A sliding table needs something solid on its side to run against a fixed shock absorber. Datum: the middle of the block's seat on the table.

Two M5 x 30 screws hold it, 8.75 mm ahead of and behind the datum, with heads of 8.5 x 5 mm; the table is aluminium, and its threads are meant for 8.5 mm of screw. A 4 mm dowel stands out 6 mm at the datum. The absorber's line runs along the travel, 17 mm above the seat, directly over the datum, and it strikes the front face with up to 1.6 kN.

A fixed body passes 14 mm below the datum, across the travel. With the table back, the absorber's bracket is 49.6 mm ahead; the table then moves 30 mm towards it. Dry indoor machine, 1,200 a year.

A plain block is enough: 6061-T6 flat bar, milled in two set-ups, tumbled and anodised. It is 32.5 long, 27 wide and 27.5 high. The half width of 13.5 clears the fixed body by 0.5 mm, and at full travel 3.35 mm remain to the bracket.

The length resists tipping. The blow makes 1.6 kN × 17 mm = 27 N·m about the rear edge. The screws stand 7.1 and 24.6 mm from that edge, so the front one takes about 1.0 kN, well within an M5 screw's preload.

Friction under two M5 screws may not hold 1.6 kN against sliding, so the dowel backs it up. Its hole is 4.07 mm, an easy fit, and 7 mm deep so that the pin does not lift the block.

The screw heads sink into 6 mm counterbores. The 21.5 mm left under them gives 8.5 mm of thread in the table.

The part in CadQuery (millimetres):

```python
"""Stop block. Origin: the middle of the face that sits on the table."""

import cadquery as cq

CLEARANCE = {4: 4.5, 5: 5.5, 6: 6.6}  # ISO 273 medium
BREAK = 0.3  # lead-in at a hole's mouth
REAM_RUN = 0.6  # a drill runs this far past its reamer
DOWEL_SLIP = 4.07
DOWEL_ROOM = 7
SIDE_THREAD, SIDE_SCREW_PITCH, SIDE_SINK_D = 5, 17.5, 10.5
BLOCK_GRIP = 21.5
BLOCK_L = 32.5
BLOCK_W = 27
BLOCK_H = 27.5
BLOCK_CHAMFER = 0.4
SIDES = (1, -1)


def ream_drill(d):
    return round(d - 0.2, 1)


def reamed_hole(body, d, depth):
    """A hole up into the bottom face, with a 45 degree lead-in."""
    return (
        body.faces("<Z")
        .workplane(origin=(0, 0, 0))
        .hole(d, depth)
        .faces("<Z")
        .edges("%CIRCLE")
        .edges(cq.selectors.RadiusNthSelector(0))
        .chamfer(BREAK)
        .faces("<Z")
        .workplane(origin=(0, 0, 0))
        .hole(ream_drill(d), depth + REAM_RUN)
    )


block = (
    cq.Workplane("XY")
    .box(BLOCK_L, BLOCK_W, BLOCK_H, centered=(True, True, False))
    .edges("|Z")
    .chamfer(BLOCK_CHAMFER)
    .faces("<Z or >Z")
    .edges()
    .chamfer(BLOCK_CHAMFER)
    .faces(">Z")
    .workplane(origin=(0, 0, BLOCK_H))
    .pushPoints([(end * SIDE_SCREW_PITCH / 2, 0) for end in SIDES])
    .cboreHole(CLEARANCE[SIDE_THREAD], SIDE_SINK_D, BLOCK_H - BLOCK_GRIP)
)
block = reamed_hole(block, DOWEL_SLIP, DOWEL_ROOM)

result = block
```
